- The dry rear half of a sonar sensor that looks out of a pool robot's nose, up to 3 m under water.
- Datum: the outer face of its polycarbonate window, z backward, x across from the middle.
- Window: its flat back lies at z = 4.5 mm, an oval of 91 × 36.5 mm. A locating lip of 84.7 × 30.2 mm stands 1.5 mm further back. The joint is permanent and watertight.
- Two transducers, 16 mm across, at x = ±20, end at z = 11.
- Circuit board 74 × 20 × 1.6 mm, its rear face at z = 20, with 2.2 mm screws at x = ±33.
- A 3.8 mm cable leaves backward at x = −24 through a rubber seal for a 7 mm seat, 6 mm long.
- Free depth: 40 mm.
- 30,000 a year.

The window is polycarbonate, so the housing is too: both expand alike, and one adhesive suits both faces. It is injection moulded as a plain cup, parted on its bonding face.

The rim is an oval of 89 × 34.5 mm with 2 mm walls. It slips over the window's lip and bonds to the flat back around it. Water pressure pushes the cup onto the window, so it closes the joint.

The floor spans z = 25 to 27, which leaves 5 mm behind the board for its two posts and the screw tips. At 3 m the floor sees 0.03 MPa over a span of about 30 mm. With 2 mm of thickness that is 0.75 × 0.03 × (30 / 2)² = 5.1 MPa, even if its edges only rested on the walls. Polycarbonate bears that easily.

The cable leaves through a nipple moulded on the back, with a 7 mm seat for the seal and a 4.4 mm hole beyond it. Outside pressure drives the seal against the step between them. The nipple ends at z = 33.2, inside the 40 mm.

The part in OpenSCAD (millimetres):

```openscad
// Sonar housing. z = 0 is the outer face of the window, as in the brief, but z points forward here, so depths are negative; y is up.

$fn = 96;
eps = 0.01;

WALL = 2.5;
DRAFT = 1.0;
RIB_DRAFT = 0.6;
SIDES = [1, -1];
WINDOW_W = 85;
WINDOW_H = 31.5;
CABLE_D = 3.8;
CABLE_SEAT_D = 7;
CABLE_SEAL_LENGTH = 6;
SONAR_DEPTH = 27;
SONAR_BOARD_Z = -20;
SONAR_SCREW_X = 33;

SONAR_CABLE_X = -24;
WINDOW_BACK = -WALL - 2;

floor_z = 2 - SONAR_DEPTH;

// A stadium at z0, drawn down to z1 and narrowing by the draft on its way.
module stadium_prism(width, height, z0, z1, draft) {
    r = height / 2;
    hull()
        for (side = SIDES)
            translate([side * (width / 2 - r), 0, z1])
                cylinder(h = z0 - z1, r1 = r - (z0 - z1) * tan(draft), r2 = r);
}

// A round boss or core pin: d at z0, growing by the draft down toward z1.
module post(d, z0, z1, x = 0, draft = RIB_DRAFT) {
    translate([x, 0, z1])
        cylinder(h = z0 - z1, d1 = d + 2 * (z0 - z1) * tan(draft), d2 = d);
}

// The cored hole of a thread-forming screw, 0.8 of its diameter, with a lead-in.
module pilot(screw, mouth, end, x = 0) {
    r = 0.4 * screw;
    translate([x, 0, 0])
        rotate_extrude()
            polygon([
                [0, mouth + 0.2],
                [r + 0.6, mouth + 0.2],
                [r, mouth - 0.4],
                [r - (mouth - end) * tan(0.5), end],
                [0, end]
            ]);
}

// Below the outer face of a 2 mm floor: the nipple, and the cuts for a cable and its seal.
function nipple_mouth(face) = face - CABLE_SEAL_LENGTH - 0.2;

module cable_nipple(face, x) {
    post(CABLE_SEAT_D + 3.6, face + 1, nipple_mouth(face), x,
         draft = 0 - RIB_DRAFT_SIGN * RIB_DRAFT);
}

// The nipple is narrowest at its mouth.
RIB_DRAFT_SIGN = 0;

module nipple(face, x) {
    mouth = nipple_mouth(face);
    h = face + 1 - mouth;
    d = CABLE_SEAT_D + 3.6;
    translate([x, 0, mouth])
        cylinder(h = h, d1 = d, d2 = d + 2 * h * tan(RIB_DRAFT));
}

module cable_cuts(face, x) {
    post(CABLE_D + 0.6, face + 3, face - 1, x);
    post(CABLE_SEAT_D, face, nipple_mouth(face) - 1, x);
}

difference() {
    union() {
        difference() {
            stadium_prism(WINDOW_W + 4, WINDOW_H + 3, WINDOW_BACK, -SONAR_DEPTH, DRAFT);
            stadium_prism(WINDOW_W + 2 * eps * tan(DRAFT), WINDOW_H - 1 + 2 * eps * tan(DRAFT),
                          WINDOW_BACK + eps, floor_z, DRAFT);
        }
        for (side = SIDES)
            post(5, SONAR_BOARD_Z, floor_z - 1, side * SONAR_SCREW_X);
        nipple(-SONAR_DEPTH, SONAR_CABLE_X);
    }
    cable_cuts(-SONAR_DEPTH, SONAR_CABLE_X);
    for (side = SIDES)
        pilot(2.2, SONAR_BOARD_Z, floor_z - 0.7, side * SONAR_SCREW_X);
}
```
